Inside the nodding head of a serving robot one part joins the hinge, the nodding servo and the front shell. Heights are from the hinge axis, side distances from the middle. Two hinge cheeks end 36 mm in front of the axis, with M3 threads 31 mm either side at 11 mm above and below it. The servo bears on the same plane, with M2.5 threads at 7 mm left and 5 mm right, 32.4 and 56.4 mm up. Its pinion, 34 mm across and 8 wide, turns 22 mm to the right, on an axis 32.4 mm up and 14.25 mm behind that plane. The shell's screw bosses, for 2.9 mm screws, end 38 mm in front of the axis and stand 48 mm either side, at 23.5 mm below and 152.5 mm above. Screen leads come forward in the middle, about 120 mm up. A guest may push the screen's top edge with 30 N, 175 mm above the hinge. The servo holds up to 3 N m about the hinge; beyond that the head tips back until a stop in the left cheek holds it. Yearly: 2,000.

Cheeks and servo end in one plane, so a flat plate joins them all and no folding is needed. It is 2 mm aluminium 5052, laser-cut and tumbled, 116 x 192 mm, which takes in the shell's four bosses.

The push on the screen makes 5.3 N m about the hinge, more than the servo holds, so the head tips back to its stop. With the servo unpowered the left cheek alone holds it, and the plate bends most at that cheek's screws. About 34 N reach the upper bosses, some 141 mm away, and make 4.8 N m. If only the left half of the plate bears that, 54.6 mm wide beside its hole, it is about 132 MPa, two thirds of the yield.

The pinion's teeth reach 17 mm from an axis that lies only 14.25 mm behind the plate, so they would cut into it. A 12 x 22 mm window lets them through. A larger one, 64 x 48 mm, passes the screen's leads, where the bending is already small.

CAD program (FreeCAD, mm):

```python
"""Head plate, about the middle of its back, which lies 64.5 mm above the hinge axis and 36 mm in front of it; x runs right, y up and z toward the screen."""

import math
import FreeCAD as App
import Part
from FreeCAD import Vector

CLEAR = {2: 2.4, 2.5: 2.9, 3: 3.4, 4: 4.5, 5: 5.5, 6: 6.6}
SIDES = -1, 1
HEAD_CENTRE = (-28, 64.5)
HEAD_PLATE = (116, 192)
HEAD_PLATE_Z = 8
HEAD_PLATE_T = 2
HEAD_PLATE_SCREWS = (96, 176)
MODULE = 1
GEAR_TEETH = 46
PINION_TEETH = 32
GEAR_W = 8
GEAR_CENTRES = MODULE * (GEAR_TEETH + PINION_TEETH) / 2
SERVO = (28.5, 46.5, 34)
SERVO_NOSE = 11.25
SERVO_SIDE_HOLES = (24, 12)
HORN_T = 2
BLOCK_HALF = 18
CHEEK_X = 27
CHEEK_T = 8
CHEEK_SCREW = 11
CHEEK_REACH = HEAD_PLATE_Z - HEAD_CENTRE[0]
PITCH_SERVO_Y = SERVO[0] / 2 - CHEEK_REACH
PITCH_SERVO_Z = math.sqrt(GEAR_CENTRES ** 2 - PITCH_SERVO_Y ** 2)


def grid(size, at=(0, 0)):
    """The four corners of a hole pattern."""
    return [(at[0] + sx * size[0] / 2, at[1] + sy * size[1] / 2) for sx in SIDES for sy in SIDES]


def rounded_box(width, height, radius, at=(0, 0), z=(0, HEAD_PLATE_T)):
    """A box centred on a point in x and y, with its upright edges rounded."""
    corner = Vector(at[0] - width / 2, at[1] - height / 2, z[0])
    box = Part.makeBox(width, height, z[1] - z[0], corner)
    return box.makeFillet(radius, [e for e in box.Edges if e.BoundBox.ZLength > (z[1] - z[0]) / 2])


def pierce(points, d):
    return [Part.makeCylinder(d / 2, HEAD_PLATE_T + 2, Vector(x, y, -1)) for x, y in points]


PITCH_SERVO_AT = (BLOCK_HALF - HORN_T - SERVO[2] / 2, PITCH_SERVO_Z - HEAD_CENTRE[1] + SERVO[1] / 2 - SERVO_NOSE)
PITCH_SERVO_SCREWS = grid(SERVO_SIDE_HOLES[::-1], PITCH_SERVO_AT)
CHEEK_SCREWS = grid((2 * CHEEK_X + CHEEK_T, 2 * CHEEK_SCREW), (0, -HEAD_CENTRE[1]))

THROUGH = (-1, HEAD_PLATE_T + 1)

blank = rounded_box(*HEAD_PLATE, 8)
openings = [
    rounded_box(64, 48, 8, (0, 62), THROUGH),
    rounded_box(GEAR_W + 4, 22, 2, (BLOCK_HALF + GEAR_W / 2, PITCH_SERVO_Z - HEAD_CENTRE[1]), THROUGH),
]
holes = pierce(grid(HEAD_PLATE_SCREWS) + CHEEK_SCREWS, CLEAR[3])
holes += pierce(PITCH_SERVO_SCREWS, CLEAR[2.5])

result = blank.cut(openings + holes)
Part.show(result)
```
